We need the 400 mm round work table of a hand-operated tilting rotary table, 40 a year. It carries 120 kg level, 60 kg upright and 2.5 kN of cutting force at its edge, in coolant and chips.

Heights are from its bearing face, which runs on an iron ring of 370 to 396 mm diameter.
- Above: at most 84 mm. Customers use 14 mm T-slot clamps with M12 bolts. A hardened centring sleeve, 56 × 35.5 mm, is pressed in from the top.
- Rim: two clamp noses reach in 7.5 mm, between 11 and 20 mm up, pressing down with 10 kN each. A pointer reads degrees 4 to 6 mm up.
- Spindle: 146 mm flange at height 0, 76 mm spigot 8 mm long, six M10 on a 124 mm circle.
- Worm wheel: 294 mm bore, seated 29.4 mm below, six M8 and two 8 mm dowels on a 316 mm circle. It must be adjustable sideways.
- The head's mouth, 367 mm wide and 17 mm deep, needs a gap seal.

I cast it in GJL-300 in sand, from a wooden pattern that serves for all forty a year; a foam one would be lost with each casting. The hollows underneath open downward and their round walls lean 2 to 3°, so the pattern draws without core boxes. The ribs in them are drawn with upright sides, which must get 1° of draft, 0.3 mm a side at the root, before the pattern is made.

The thickness is 54 mm. Eight T-slots go 24 mm deep, with 15 mm of iron above each bolt head. To save mass the underside is hollowed 18 mm deep between spindle and wheel. That would leave 12 mm below the slots, so a 16 mm wide rib runs under each.

The rim groove is 8 mm deep and starts 11 mm up. The clamps press its lower lip almost directly onto the bearing ring, so the lip is squeezed and hardly bent. The 360 degree lines are engraved on that lip, opposite the pointer.

The wheel's register is 293.8 mm, 0.2 mm under its bore, so the wheel can be clocked true before it is dowelled. A skirt 14 mm deep leaves a 0.2 mm gap in the head's mouth. The bearing face is scraped and the top ground.

CAD program (CadQuery, mm):

```python
"""Platen."""

import math
import cadquery as cq

SLIP = 0.1  # play of a ring that is pushed on by hand
COARSE = {4: 0.7, 5: 0.8, 6: 1, 8: 1.25, 10: 1.5, 12: 1.75, 16: 2}
TAP_DEPTH = {5: 11, 6: 13, 8: 17, 10: 20, 12: 22}  # blind holes
TICK_DEPTH, TICK_R = 0.12, 0.35  # engraved lines, shallow enough to leave blunt edges
EDGE_BREAK = 0.5
SEAT_EDGE = 1
DOWEL_L = 30
SEAT_Z = 64
MOUTH_D = 367
SKIRT_L = 14
PLATEN_D = 400
PLATEN_T = 54
T_SLOTS, T_THROAT, T_HEAD_W, T_HEAD_H, T_FLOOR, T_STARTS = 8, 14, 24, 9, 24, (52, 85)  # DIN 650, 14 mm
RIM_GROOVE_Z, RIM_GROOVE_DEPTH, RIM_TICKS = (11, 22), 8, (7.5, 9, 10.5)
PLATEN_CORE_R, PLATEN_CORE_DEPTH, PLATEN_RIB_W, PLATEN_RIB_Z = (76, 140), 18, 16, 2
CENTRE_BORE = 40
CENTRE_SLEEVE_D = 56
CENTRE_SLEEVE_L = 36
SPINDLE_SPIGOT_D, SPINDLE_SPIGOT_L, SPINDLE_SCREW_R = 76, 8, 62
WHEEL_W = 24
WHEEL_BORE_R = 147
WHEEL_SCREW_R = 158
WHEEL_SEAT_R = 168
WHEEL_REGISTER = 5
THROW = 6
THROW_ANGLE = 70
THROW_Z = THROW * math.sin(math.radians(THROW_ANGLE))
SLEEVE_Z = 17
WHEEL_Z = SLEEVE_Z + THROW_Z
WHEEL_SEAT_Z = WHEEL_Z + WHEEL_W / 2 - SEAT_Z  # on the platen

# polar arrays: radius, start angle, angle, count
SPINDLE_SCREWS = (SPINDLE_SCREW_R, 15, 360, 6)
WHEEL_SCREWS = (WHEEL_SCREW_R, 15, 360, 6)
WHEEL_DOWELS = (WHEEL_SCREW_R, 45, 360, 2)


def turn(*corners):
    """Revolves a section of (radius, z) or (radius, z, corner radius) about z."""
    return cq.Workplane("XZ").placeSketch(outline(*corners)).revolve(360, (0, 0, 0), (0, 1, 0))


def outline(*corners):
    """A face through (u, v) or (u, v, corner radius)."""
    points = [c[:2] for c in corners]
    sketch = cq.Sketch().polygon([*points, points[0]])
    for c in corners:
        if len(c) == 3:
            sketch = sketch.reset().vertices(cq.selectors.NearestToPointSelector((*c[:2], 0))).fillet(c[2])
    return sketch.reset()


def drill(body, places, z, d, depth):
    """Holes that run up from z."""
    holes = cq.Workplane("XY", origin=(0, 0, z)).polarArray(*places).circle(d / 2).extrude(depth)
    return body.cut(holes)


def core_size(d):
    return round(d - COARSE[d], 1)


def tap(body, places, z, d):
    """Blind tapped holes; the core hole runs three pitches on."""
    depth = TAP_DEPTH[d]
    body = drill(body, places, z, d, depth)
    return drill(body, places, z, core_size(d), depth + 3 * COARSE[d])


def graduation(r, lengths):
    """Round-bottomed lines for each degree along a rim of radius r, with each fifth and tenth longer."""
    ticks = cq.Workplane("XY")
    for k in range(10):
        length = lengths[(k % 5 == 0) + (k % 10 == 0)]
        lines = cq.Workplane("XY").polarArray(r + TICK_R - TICK_DEPTH, k, 360, 36).circle(TICK_R).extrude(length)
        ticks.add(lines.solids())
    return ticks


def platen_blank():
    """The platen as turned; z = 0 is its bearing face, and its register leaves the wheel room to be clocked true."""
    r, spigot, bore = PLATEN_D / 2, SPINDLE_SPIGOT_D / 2, CENTRE_BORE / 2 + 2
    register, foot, skirt = WHEEL_BORE_R - SLIP, WHEEL_SEAT_Z - WHEEL_REGISTER, MOUTH_D / 2 - 0.2
    g0, g1 = RIM_GROOVE_Z
    blank = turn(
        (bore, SPINDLE_SPIGOT_L + 1), (spigot, SPINDLE_SPIGOT_L + 1), (spigot, SEAT_EDGE), (spigot + SEAT_EDGE, 0), (PLATEN_CORE_R[0], 0),
        (PLATEN_CORE_R[0] + 1, PLATEN_CORE_DEPTH, 6), (PLATEN_CORE_R[1] - 2, PLATEN_CORE_DEPTH, 6), (PLATEN_CORE_R[1], foot),
        (register - 1, foot), (register, foot + 1), (register, WHEEL_SEAT_Z), (WHEEL_SEAT_R, WHEEL_SEAT_Z), (WHEEL_SEAT_R, -SKIRT_L, 4),
        (skirt - 0.5, -SKIRT_L), (skirt, 0.5 - SKIRT_L), (skirt, 0), (r - EDGE_BREAK, 0), (r, EDGE_BREAK),
        (r, g0 - EDGE_BREAK), (r - EDGE_BREAK, g0), (r - RIM_GROOVE_DEPTH, g0),
        (r - RIM_GROOVE_DEPTH, g1), (r - EDGE_BREAK, g1), (r, g1 + EDGE_BREAK),
        (r, PLATEN_T - 1), (r - 1, PLATEN_T),
        (CENTRE_SLEEVE_D / 2 + EDGE_BREAK, PLATEN_T), (CENTRE_SLEEVE_D / 2, PLATEN_T - EDGE_BREAK),
        (CENTRE_SLEEVE_D / 2, PLATEN_T - CENTRE_SLEEVE_L), (bore, PLATEN_T - CENTRE_SLEEVE_L),
    )
    ribs = (  # a rib under each T-slot
        cq.Workplane("XY", origin=(0, 0, PLATEN_RIB_Z))
        .polarArray(sum(PLATEN_CORE_R) / 2, 0, 360, T_SLOTS)
        .rect(PLATEN_CORE_R[1] - PLATEN_CORE_R[0] + 4, PLATEN_RIB_W)
        .extrude(PLATEN_CORE_DEPTH)
    )
    return blank.union(ribs)


def at_slot_mouth(edge):
    """Whether a T-slot breaks through the top or the rim at this edge."""
    if edge.geomType() == "CIRCLE" and edge.Center().z > PLATEN_T - 1.01:
        return edge.radius() < T_THROAT  # the round end of a throat, not the platen's own edges
    ends = edge.startPoint(), edge.endPoint()
    on_top = all(p.z > PLATEN_T - 0.01 for p in ends)
    on_rim = all(p.z > PLATEN_T - T_FLOOR - 0.01 and math.hypot(p.x, p.y) > PLATEN_D / 2 - 1.01 for p in ends)
    return on_top or on_rim


r = PLATEN_D / 2
slots = cq.Workplane("XY")
for width, height in ((T_THROAT, T_FLOOR + 1), (T_HEAD_W, T_HEAD_H)):  # DIN 650 T-slots, 14 mm
    for k, start in enumerate(T_STARTS):
        slots = slots.union(
            cq.Workplane("XY", origin=(0, 0, PLATEN_T - T_FLOOR))
            .polarArray(r, 360 * k / T_SLOTS, 360, T_SLOTS // 2)
            .slot2D(2 * (r - start) + width, width)
            .extrude(height)
        )

platen = platen_blank().cut(slots)
platen = platen.edges().filter(at_slot_mouth).chamfer(EDGE_BREAK)
platen = tap(platen, SPINDLE_SCREWS, 0, 10)
platen = tap(platen, WHEEL_SCREWS, WHEEL_SEAT_Z, 8)
platen = drill(platen, WHEEL_DOWELS, WHEEL_SEAT_Z, 8, DOWEL_L / 2)
platen = platen.cut(graduation(r, RIM_TICKS))

result = platen
```
